Needed 400 times a year, this part shuts the grease room in a welding robot's wrist, to IP67, and keeps a loose sleeve from rising. On the wrist's flat top, measured from the sleeve's axis, the sleeve has a 44 mm bore that must stay open and a 52 mm collar flush with the surface; a 35 mm gear bore opens 44 mm along y. M3 threads lie at x ±22 and y −24, 24 and 57 mm, and the flat top ends at y 64 mm.

Everything to be covered is flush with one plane, so a flat plate does both jobs. It is laser-cut from 2 mm S235, tumbled and painted. Steel at this thickness stays flat between M3 screws on a gasket, where thin aluminium would bow sooner.

A 44 mm hole continues the sleeve's bore and leaves a ring about 4 mm wide over its collar, which holds the sleeve down without a fastener of its own. The plate is 58 mm wide and runs from y −31 to 63.5, just short of the edge. Six 3.4 mm holes surround the two openings.

The tight place is the far end of the gear bore, at y 62 with its chamfer: only 1.5 mm of plate laps it there. The gasket must be laid with care at that end, and the pair of screws at y 57 is close by to press it.

CAD program (build123d, mm):

```python
"""Wrist lid."""

import functools
import math
from collections import namedtuple
from build123d import *

Cut = namedtuple("Cut", "kind side level points d depth over", defaults=(0, 0, 0))
WAY = {"+X": (1, 0, 0), "-X": (-1, 0, 0), "+Y": (0, 1, 0), "-Y": (0, -1, 0), "+Z": (0, 0, 1), "-Z": (0, 0, -1)}
PITCH = {3: 0.5, 4: 0.7, 5: 0.8, 6: 1, 8: 1.25, 10: 1.5, 12: 1.75}
CORE = {3: 2.5, 4: 3.3, 5: 4.2, 6: 5, 8: 6.8, 10: 8.5, 12: 10.2}  # tap drills
CLEAR = {3: 3.4, 4: 4.5, 5: 5.5, 6: 6.6, 8: 9, 10: 11, 12: 13.5, 16: 18}
AXIS = [(0, 0)]
LEAD_IN = 0.5
POINT = 0.6  # height of a drill's point, in radii


def polar(radius, angle, centre=(0, 0)):
    return centre[0] + radius * math.cos(math.radians(angle)), centre[1] + radius * math.sin(math.radians(angle))


def grid(us, vs):
    return [(u, v) for u in us for v in vs]


def rect(u0, u1, v0, v1, radius=0):
    return [(u0, v0, radius), (u1, v0, radius), (u1, v1, radius), (u0, v1, radius)]


def corners(outline):
    """Each corner with its radius, the direction that reaches it, and the angle by which the outline turns there."""
    for a, b, c in zip(outline[-1:] + outline[:-1], outline, outline[1:] + outline[:1]):
        before, after = math.atan2(b[1] - a[1], b[0] - a[0]), math.atan2(c[1] - b[1], c[0] - b[0])
        yield b[:2], b[2], math.degrees(before), (math.degrees(after - before) + 180) % 360 - 180


def inset(outline, by):
    """A counter-clockwise outline, drawn in all round."""
    return [(*polar(by / math.cos(math.radians(turn / 2)), way + 90 + turn / 2, at), max(radius - math.copysign(1, turn) * by, 0) if radius else 0) for at, radius, way, turn in corners(outline)]


def segments(outline):
    """An outline's lines and arcs as (start, end, centre, angle); a line has no centre."""
    arcs = []
    for at, radius, way, turn in corners(outline):
        leg = radius * math.tan(math.radians(abs(turn) / 2))
        start = polar(-leg, way, at)
        arcs.append((start, polar(leg, way + turn, at), polar(math.copysign(radius, turn), way + 90, start), turn))
    pieces = [s for arc, following in zip(arcs, arcs[1:] + arcs[:1]) for s in (arc, (arc[1], following[0], None, 0))]
    return [s for s in pieces if math.dist(s[0], s[1]) > 1e-4]


def part_way(segment, fraction):
    start, end, centre, angle = segment
    if centre is None:
        return start[0] + (end[0] - start[0]) * fraction, start[1] + (end[1] - start[1]) * fraction
    return polar(math.dist(start, centre), bearing_of(centre, start) + angle * fraction, centre)


def bearing_of(a, b):
    return math.degrees(math.atan2(b[1] - a[1], b[0] - a[0]))


def hull(a, ra, b, rb):
    """The outline round two circles."""
    way, lean = bearing_of(a, b), math.degrees(math.acos((ra - rb) / math.dist(a, b)))
    ends = ((b, rb, way - lean, 2 * lean), (a, ra, way + lean, 360 - 2 * lean))
    return [(*polar(r / math.cos(math.radians(arc / 4)), start + arc * k / 4, c), r) for c, r, start, arc in ends for k in (1, 3)]


def spot(side, level, point=(0, 0)):
    u, v = point[:2]
    return Vector({"X": (level, u, v), "Y": (u, level, v), "Z": (u, v, level)}[side[-1]])


def facing(side, level, point=(0, 0), turn=0):
    """A place whose z looks out of that side, and whose x is turned from the side's first coordinate toward its second."""
    return Plane(spot(side, level, point), spot(side, 0, polar(1, turn)), WAY[side]).location


LID = 2  # sheet of the small covers
WRIST_HALF = 64
THROUGH_BORE = 44
WRIST_LID, WRIST_LID_SCREWS = rect(-29, 29, -31, WRIST_HALF - 0.5, 6), grid((-22, 22), (-24, 24, 57))
WRIST_LID_CUTS = [Cut("drill", "+Z", LID, WRIST_LID_SCREWS, CLEAR[3], LID), Cut("drill", "+Z", LID, AXIS, THROUGH_BORE, LID)]


def sketch(outline, axis="Z", level=0):
    """An outline as a face, square to that axis."""
    at = functools.partial(spot, axis, level)
    return Face(Wire([Edge.make_three_point_arc(at(s[0]), at(part_way(s, 0.5)), at(s[1])) if s[2] else Edge.make_line(at(s[0]), at(s[1])) for s in segments(outline)]))


def slab(outline, axis, low, high, mode=Mode.ADD):
    return extrude(sketch(outline, axis, low), high - low, spot(axis, 1), mode=mode)


def half_section(profile):
    return sketch([(*p, 0)[:3] for p in profile], "Y")


def slot_outline(a, b, d):
    return hull(a, d / 2, b, d / 2)


def hole_section(cut):
    r, top, low = cut.d / 2, cut.over, -cut.depth
    if cut.kind == "tap":
        core, end = CORE[cut.d] / 2, low - 2 * PITCH[cut.d]
        return [(0, top), (r, top), (r, low), (core, low), (core, end), (0, end - POINT * core)]
    if cut.kind in ("drill", "ream"):
        end = low - (cut.kind == "ream")
        return [(0, top), (r, top), (r, end), (0, end - POINT * r)]
    if cut.kind == "bore":
        return [(0, top), (r + LEAD_IN, top), (r + LEAD_IN, 0), (r, -LEAD_IN), (r, low), (0, low)]
    if cut.kind == "boss":
        return [(r - LEAD_IN, top), (2 * r, top), (2 * r, low), (r, low), (r, top - LEAD_IN)]
    return [(0, top), (r, top), (r, low), (0, low)]


def cutters(cut):
    """The metal that one cut takes away."""
    if cut.kind in ("flat", "slot"):
        outline = cut.points if cut.kind == "flat" else slot_outline(*cut.points, cut.d)
        way = Vector(WAY[cut.side])
        return [Solid.extrude(sketch(outline, cut.side, cut.level).translate(way * cut.over), -way * (cut.over + cut.depth))]
    if cut.kind == "tongue":
        rim, inner = (sketch(outline, cut.side, cut.level).outer_wire() for outline in (inset(cut.points, -30), cut.points))
        return [Solid.extrude(Face(rim, [inner]), -Vector(WAY[cut.side]) * cut.depth)]
    hole = Solid.revolve(half_section(hole_section(cut)), 360, Axis.Z)
    return [facing(cut.side, cut.level, p) * hole for p in cut.points]


def machine(cuts):
    """Faces, seats and pockets first, then the holes."""
    for kinds in (("flat", "seat", "boss", "tongue"), ("bore", "sink", "slot"), ("drill", "ream"), ("tap",)):
        solids = [solid for cut in cuts if cut.kind in kinds for solid in cutters(cut)]
        if solids:
            add(solids, mode=Mode.SUBTRACT)


outline = WRIST_LID
axis = "Z"
low = 0
high = LID
cuts = WRIST_LID_CUTS

with BuildPart() as piece:
    slab(outline, axis, low, high)
    machine(cuts)

result = piece.part
```
